The front wiper of a ball nut is a press fit, and we want a second safeguard so that it cannot creep out. Please design that retainer.

The wiper sits in a 36 mm bore. Its steel rim is 1.5 mm wide, measured inwards from the bore. Just outside it, 0.1 mm away, the bore has a groove of 36.8 mm diameter and 0.9 mm width. A 30 mm screw turns through the middle and must never be touched. The load is only the brush's drag along the axis. It is fitted by hand from the open end, and must come out again when the wiper is changed. The surroundings are greasy and dusty. We build 3,000 nuts a year.

A drag load this small needs no more than an open ring of spring steel that snaps into the groove. I coil it on edge from flat wire, 1.6 mm wide and 0.8 mm thick, so there is no blanking tool and hardly any scrap.

The thickness leaves 0.1 mm of play in the 0.9 mm groove. In place the ring measures 36.8 mm outside and 33.6 mm inside. So 0.4 mm of its width sits in the groove, the other 1.2 mm covers the wiper's rim, and the screw clears it by 1.8 mm all round.

To pass the 36 mm bore, its circumference must shrink by π × 0.8 = 2.5 mm. The 25° gap is over 7 mm wide even on the inside, so the ends do not meet, and a pick can prise one end inwards to take the ring out. The ring is coiled slightly more open than it sits, which keeps it pressed into the groove.

The model, in FreeCAD:

```python
"""Snap ring."""

import FreeCAD as App
import Part
from FreeCAD import Vector

GROOVE_D = 36.8
RING_W, RING_T, RING_ANGLE = 1.6, 0.8, 335  # flat wire

base = Vector(0, 0, -RING_T / 2)
axis = Vector(0, 0, 1)
outer = Part.makeCylinder(GROOVE_D / 2, RING_T, base, axis, RING_ANGLE)
inner = Part.makeCylinder(GROOVE_D / 2 - RING_W, RING_T, base, axis)
ring = outer.cut(inner)

result = ring
Part.show(result)
```
